- Connects the side outlet of a turbomolecular pump's base to a KF40 valve.
- Datum: pump axis. The base has a flat face 137 mm out, with a 33 mm gas hole in its middle.
- That face lies in a pocket 73 mm wide and 51 mm high with rounded ends, open to the base's rim at 143 mm.
- Four M4 threads in the face, 10 mm deep, at (±26, ±18) mm from the hole's centre.
- The KF40 face (55 mm flange, ISO 2861) must stand 181.1 mm from the pump axis.
- Load: fore-vacuum inside, and about 65 N of valves and pipe hanging 250 mm from the pump axis.
- The joint must be leak-tight and come apart with a hex key from the front.
- Needed: 120 a year.

One turned piece of 304 joins pad, tube and flange without a weld, so nothing warps the sealing faces. The pad's two flat sides and its holes are milled afterwards.

The pad is 72 by 50 mm and 6 mm thick, which leaves 0.5 mm of play in the pocket and ends flush with the base's rim at its middle. An O-ring of 38 x 2.65 mm lies in a groove 2 mm deep in its face, inside the screws.

The bore is 34 mm, so the step from the base's hole is only half a millimetre a side. With a 42.4 mm tube that leaves a wall of 4.2 mm.

The screws sit 31.6 mm from the centre. Their 7 mm heads pass the 55 mm flange with 0.6 mm to spare, so screw and key go straight in from the front.

The model, in CadQuery:

```python
"""Outlet stub. Its origin is in the middle of the pad's sealing face, 137 mm from the pump axis; z points outward and y up."""

import math
import cadquery as cq


def corners(x, y):
    return [(x / 2, y / 2), (-x / 2, y / 2), (-x / 2, -y / 2), (x / 2, -y / 2)]


def tan(angle):
    return math.tan(math.radians(angle))


CLEAR = {3: 3.4, 4: 4.5, 5: 5.5, 6: 6.6, 8: 9, 10: 11, 12: 13.5}
GROOVE_DEPTH, GROOVE_WIDTH = 0.76, 1.35  # of the cord
KF40_OUTSIDE, KF40_RECESS = 55, 41.2
KF_RIM = 3
KF_RECESS = 2.5
KF_TAPER = 15
KF_WEB = 3.9
KF_LEG = 65
LINE_Y = -250
STUB_Y = LINE_Y + KF_LEG + KF_WEB
BASE_D = 286
OUTLET_FACE, OUTLET_BORE, OUTLET_PAD = 137, 34, (72, 50, 6)
OUTLET_RING_BORE, OUTLET_RING_CORD = 38, 2.65
OUTLET_HOLES = corners(52, 36)
OUTLET_SCREW_SIZE = 4
LINE_D = 42.4


def groove_depth(cord):
    return round(GROOVE_DEPTH * cord, 1)


def groove_width(cord):
    return round(GROOVE_WIDTH * cord, 1)


def kf_flange(outside, recess, tube, bore, face=0, way=1):
    """The profile of an ISO 2861 flange from the bore round to the tube, which runs off along way."""
    back = KF_RIM + (outside - tube) / 2 * tan(KF_TAPER)
    points = [(bore, KF_RECESS), (recess, KF_RECESS), (recess, 0), (outside, 0), (outside, KF_RIM), (tube, back)]
    return [(d / 2, face + way * z) for d, z in points]


def outlet_pad():
    diameter, width, thickness = OUTLET_PAD
    return (
        cq.Workplane("XY")
        .circle(diameter / 2)
        .extrude(thickness)
        .intersect(cq.Workplane("XY").rect(BASE_D, width).extrude(thickness))
        .edges("|Z")
        .filter(lambda e: abs(e.Center().y) > 1)
        .fillet(5)
    )


face = -STUB_Y - OUTLET_FACE
flange = kf_flange(KF40_OUTSIDE, KF40_RECESS, LINE_D, OUTLET_BORE, face, -1)
stub = (
    cq.Workplane("XZ")
    .polyline([*flange, (LINE_D / 2, 0), (OUTLET_BORE / 2, 0)])
    .close()
    .revolve(360, (0, 0, 0), (0, 1, 0))
)
bore = cq.Workplane("XY").circle(OUTLET_BORE / 2).extrude(face)

# The ring hugs the groove's inner wall, as suits a vacuum inside it.
groove = (
    cq.Workplane("XY")
    .circle(OUTLET_RING_BORE / 2 + groove_width(OUTLET_RING_CORD))
    .circle(OUTLET_RING_BORE / 2)
    .extrude(groove_depth(OUTLET_RING_CORD))
)
holes = (
    cq.Workplane("XY")
    .pushPoints(OUTLET_HOLES)
    .circle(CLEAR[OUTLET_SCREW_SIZE] / 2)
    .extrude(OUTLET_PAD[2])
)

result = outlet_pad().union(stub).cut(bore).cut(groove).cut(holes)
```
